One pole of a turning mains joint runs along its axis through this pin, at up to 1.6 A. From the front face of a fixed contact plate, 1.5 mm thick with a 2.4 mm hole, a spring leaf waits 2.55 mm ahead and presses the pin's end rearward with a few newtons as it turns; behind, a plastic rotor is moulded round the pin from 2.3 to 27.7 mm, and past that the pin must take the copper of a 0.75 mm² core, 1.15 mm across. A brass ring of the other pole, 7.4 mm inside, surrounds it and must stay 2.5 mm away; 100,000 are needed a year.

At 2.2 mm the pin clears the plate's hole by 0.1 mm all round and the other pole by 2.6 mm. I make it of brass, cold headed from wire, because both ends can be formed in one blow without chips, and nickel plate it.

The front end tapers to 1 mm across. It finds the plate's hole at assembly, and it rubs the leaf close to the axis, where the sliding path is short.

A groove 1 mm wide and 0.2 mm deep is rolled in the length that the rotor covers. Plastic fills it, so the leaf can't push the pin back. The rear end stands 3.5 mm out of the plastic and has a cup 1.3 mm wide and 3.3 mm deep. The core goes into it, and a tool can reach round to crimp it. If the cup were no wider than the copper, strands would catch on its rim. So I make it 0.15 mm wider, which leaves a wall of 0.45 mm to crimp. The whole pin is 33.75 mm long.

The model, in OpenSCAD:

```openscad
/*
Swivel pin. A groove keys it in the rotor; its hollow end is crimped on the live core.

It lies along X with its hollow end toward +X; the contact plate's front face is at x = DISC_X, not at 0.
*/

$fn = 96;

DISC_X = 116.5;
LEAF_T = 0.25;
LEAF_R = 0.9;
PIN_LEAF_STEP = 0.5;
PIN_D = 2.2;
PIN_END = 147.7;
PIN_CUP = 3.3;
PIN_GROOVE = [130, 131, 1.8];
PIN_TIP = DISC_X - LEAF_T - 2 * LEAF_R - PIN_LEAF_STEP;
COPPER_D = 1.15;
CUP_D = COPPER_D + 0.15;  // room for the strands to enter

// An outline of [x, radius] turned about the X axis.
module turned(outline) {
    rotate([0, 90, 0])
        rotate_extrude()
            polygon([for (p = outline) [p[1], p[0]]]);
}

PIN_OUTLINE = [
    [PIN_TIP, 0],
    [PIN_TIP, 0.5],
    [PIN_TIP + 0.6, PIN_D / 2],
    [PIN_END, PIN_D / 2],
    [PIN_END, CUP_D / 2],
    [PIN_END - PIN_CUP, CUP_D / 2],
    [PIN_END - PIN_CUP, 0]
];

module pin() {
    start = PIN_GROOVE[0];
    end = PIN_GROOVE[1];
    d = PIN_GROOVE[2];

    difference() {
        turned(PIN_OUTLINE);
        turned([[start, d / 2], [start, PIN_D], [end, PIN_D], [end, d / 2]]);
    }
}

pin();
```
